- Forms the white back of a delivery robot's rear column and the rear end of its shoulder.
- 1,000 a year.
- Datum: floor, midway between the drive wheels; y rearward.
- Inside stand two tubes, 40 × 20 mm, at x = ±58, from y = 226 to 246, up to z = 1,031.
- Steel brackets on the tubes have rear faces at y = 226, with 5.5 mm holes at x = ±24, z = 308, 514, 720 and 926.
- A black inner cover closes the front. It and the bracket are 6 mm thick together at those holes. It has two more screw seats at x = ±61, y = 234, z = 1,087.
- At the bottom the shell surrounds the deck, whose rear edge is at y = 252, and meets side strips at y = 146.
- The skirt's rear edge is at y = 274; nothing may pass it.
- People lean on it and knock it with chairs. No screws may show from behind.

Screws may not show from behind, so they come from the tray side, through cover and bracket, into bosses inside the shell. A 4.2 × 16 mm tapping screw passes 6 mm of cover and steel and bites 10 mm into the boss. Eight bosses stand between the tubes and two near the top, where the screw passes only 3 mm of cover and bites 13 mm.

The bosses run back into the rear wall, so a hand leaning on the shell pushes through the eight onto the brackets. The two near the top meet only the cover; there shell and cover, screwed together into a box, carry the push 161 mm down to the highest brackets' screws. The back therefore needs only a 3 mm wall.

The outer face lies at y = 258, inside the skirt, with about 9 mm between wall and tubes at the middle. The column is 192 mm wide, just enough to wrap the tubes with rounded edges. Below about z = 456 it sweeps out into the shoulder.

Shell and bosses all open forward, so an injection mould needs no slides. White ABS needs no paint and is tough enough for knocks from chairs. But a 4.2 mm screw needs an 8 mm boss, and at the wall each is a ring 2.9 mm thick, where 1.8 mm is the usual limit on a 3 mm wall. Joined plainly to it, with 4 mm of solid plastic under the pilot hole, the foot would hold a lump 4.2 mm thick and leave a sink mark on the white back.

So the pilot holes stop 2 mm from the outer face, and round each boss's foot runs a groove, 2 mm wide and 1.2 mm deep, in the wall's inner face; it opens forward too. The largest ball that fits in the plastic there touches the outer face, the pilot's end and the groove's edge. These two lie 2.9 mm apart and about 1.9 mm deep, so the ball measures (1.45² + 1.9²) / 1.9 = 3.0 mm, no more than the wall itself. At the two bosses near the top it is 3.4 mm, but on the rounding of the back's edge, where a slight mark shows least.

The groove leaves 1.8 mm of wall round each foot, 48 mm² in all. A push of 200 N that reaches one boss through it shears it with only 4 MPa, but bends it much harder. Reckoned as a round plate held at the boss, under a palm 80 mm across, the wall carries about 32 N·mm per mm at the foot. That stretches the smooth outside, not the groove, with 6 × 32 / 1.8² = 59 MPa, and ABS yields at about 40 MPa. A palm between two bosses, which stand 48 mm apart, loads each with half of that, 30 MPa, which the wall bears. A hard push on one boss alone may whiten the wall round its foot. So the first mouldings must be leaned on there; if they whiten, the ridge that forms the groove can be ground lower in the mould, at the price of a slightly thicker foot.

The model, in CadQuery:

```python
"""Rear shell."""

import math
import cadquery as cq

WALL = 3
BOSS_D, PILOT_D = 8, 3.3  # bosses for 4.2 mm tapping screws
FOOT_GROOVE = (12.5, 1.2)  # round each boss's foot, against sink marks: outer diameter, depth
CORNER_X, CORNER_Y, END_BOW, SIDE_BOW = 138, 162, 6, 3
SHOULDER_Z, SHOULDER_R, SHOULDER_SEAM, CREASE_R = 253, 89, 146, 8
RIM = dict(cx=149, cy=164, front=0, rear=0)  # where white meets black
RIM_R = 63
FLARE_X = 275  # the column sweeps out into the shoulder about this line
FLARE_Z = 456
FLANK = (70, 232, 26, 55)  # white side of the column: centre x, y, radius, bevel
COVER_Y = 220  # black face toward the trays
COVER_W = 95
REAR_TOP, REAR_ROUND = 1113, 60
REAR_SCREW_X, REAR_SCREW_Z = 61, 1087
NECK_Z = 1060
TRAY_Z = [348 + 206 * k for k in range(4)]
CARRIER_Z = -16
BRACKET_T = 3
TUBE_D = 20
REAR_BOSS = (24, 24)


def tan(degrees):
    return math.tan(math.radians(degrees))


def polar(x, y, r, degrees):
    """The point at an angle on a circle about x, y."""
    a = math.radians(degrees)
    return x + r * math.cos(a), y + r * math.sin(a)


def plan(r, z=0, cx=CORNER_X, cy=CORNER_Y, front=END_BOW, rear=END_BOW, side=SIDE_BOW):
    """Four corner arcs of radius r, joined by bows that leave them at the given angles."""
    corners = [(cx, cy, side, 90 - rear), (-cx, cy, 90 + rear, 180 - side),
               (-cx, -cy, 180 + side, 270 - front), (cx, -cy, 270 + front, 360 - side)]
    outline = cq.Workplane("XY", origin=(0, 0, z)).moveTo(*polar(cx, cy, r, side))
    for (x, y, start, stop), b, bow in zip(corners, corners[1:] + corners[:1], (rear, side, front, side)):
        outline = outline.threePointArc(polar(x, y, r, (start + stop) / 2), polar(x, y, r, stop))
        onward = polar(b[0], b[1], r, b[2])
        outline = outline.tangentArcPoint(onward, relative=False) if bow else outline.lineTo(*onward)
    return outline.close()


def peg(at, way, d, length, draft=0.5):
    """A boss or pin: d across at its seat, widening along way."""
    return cq.Solid.makeCone(d / 2, d / 2 + length * tan(draft), length, cq.Vector(*at), cq.Vector(*way))


def pilot(at, way, d, depth):
    """A cored hole for a tapping screw."""
    return peg(at, way, d, depth, -0.55)


def group(solids):
    return cq.Workplane(obj=cq.Compound.makeCompound(solids))


FAR = 320  # past every outline
FORE = (0, -1, 0)
AFT = (0, 1, 0)


def flank(plane, x, y, r, start, stop):
    """Plan of what lies outside the column's side: an arc and its two tangents; the angles are those of its normal, from +x toward the column's own end."""
    arc_start, arc_end = polar(x, y, r, start), polar(x, y, r, stop)
    first = polar(*arc_start, 95, start - 90)
    last = polar(*arc_end, 50, stop + 90)
    return (
        cq.Workplane(plane)
        .moveTo(*first)
        .lineTo(*arc_start)
        .threePointArc(polar(x, y, r, (start + stop) / 2), arc_end)
        .lineTo(*last)
        .lineTo(FLARE_X - 15, last[1])
        .lineTo(FLARE_X - 15, first[1])
        .close()
    )


def beside(section, top):
    """What is cut from both sides of the column: its flank runs up, sweeps out at the foot, and closes over the top."""
    foot = cq.Plane((0, 0, FLARE_Z), (1, 0, 0), (0, 0, 1))
    head = cq.Plane((0, 0, top), (1, 0, 0), (0, 0, 1))
    crown_x = COVER_W - REAR_ROUND
    over = cq.Plane((crown_x, 0, top - crown_x), (0, 0, 1), (-1, 0, 0))
    return (
        flank(foot, *section).extrude(top - FLARE_Z)
        .union(flank(foot, *section).revolve(90, (FLARE_X, 0), (FLARE_X, -1)))
        .union(flank(head, *section).revolve(90, (crown_x, 0), (crown_x, -1)))
        .union(flank(over, *section).extrude(crown_x))
        .mirror("YZ", union=True)
    )


def white_skin(inset=0):
    """The column with its end of the shoulder, solid. With an inset it is the room inside, open below and at the seam."""
    x, y, r, bevel = FLANK
    top, past = REAR_TOP - REAR_ROUND, 30 * (inset > 1)
    seam = SHOULDER_SEAM - past / 6
    skin = (
        plan(SHOULDER_R - inset, SHOULDER_Z - past)
        .extrude(top - SHOULDER_Z + past + REAR_ROUND + 10)
        .intersect(cq.Workplane("XY", origin=(0, seam, 0)).box(2 * FAR, FAR - seam, 1400, centered=(True, False, False)))
    )
    wall = skin.faces("not %PLANE").vals()

    def on_wall(e):
        points = [cq.Vertex.makeVertex(*e.positionAt(t).toTuple()) for t in (0.3, 0.7)]
        return all(min(f.distance(p) for f in wall) < 1e-3 for p in points)

    return (
        skin.cut(beside((x, y, r - inset, 1, bevel), top))
        .edges()
        .filter(lambda e: e.BoundingBox().zmin > SHOULDER_Z + 1 and on_wall(e))
        .fillet(CREASE_R - inset)
    )


def crown(x, r):
    """How far the front or rear bow of the plan of radius r lies from the middle, at x."""
    bow = CORNER_X / math.sin(math.radians(END_BOW))
    return CORNER_Y - bow * math.cos(math.radians(END_BOW)) + math.sqrt((bow + r) ** 2 - x * x)


TUBE_Y = COVER_Y + WALL + BRACKET_T + TUBE_D  # outer face of the tubes
TONGUE_Z = [z + CARRIER_Z for z in TRAY_Z]
REAR_BOSSES = [(x, TUBE_Y - TUBE_D, z - REAR_BOSS[1]) for z in TONGUE_Z for x in (-REAR_BOSS[0], REAR_BOSS[0])]
REAR_TOP_BOSSES = [(x, COVER_Y + 14, REAR_SCREW_Z) for x in (-REAR_SCREW_X, REAR_SCREW_X)]


def rear_shell_room():
    bosses = REAR_BOSSES + REAR_TOP_BOSSES
    room = white_skin(WALL)
    grooves = group([peg((x, y + 35, z), FORE, FOOT_GROOVE[0], 35) for x, y, z in bosses])
    grooves = grooves.intersect(room.translate((0, FOOT_GROOVE[1], 0)))  # the grooves follow the wall's inner face
    return (
        room.union(grooves)
        .cut(group([peg(at, AFT, BOSS_D, 35) for at in bosses]))
        .union(group([pilot(at, AFT, PILOT_D, crown(at[0], SHOULDER_R - WALL) - at[1] + 1) for at in bosses]))  # 1 mm into the wall
    )


def rear_opening():
    """The space for the black covers and the trays, inside the white rim."""
    return (
        plan(RIM_R, SHOULDER_Z - 40, **RIM)
        .extrude(NECK_Z - SHOULDER_Z + 40 + 140)
        .cut(group([peg(at, AFT, BOSS_D, 35) for at in REAR_BOSSES]))
    )


result = white_skin().cut(rear_shell_room()).cut(rear_opening())
```
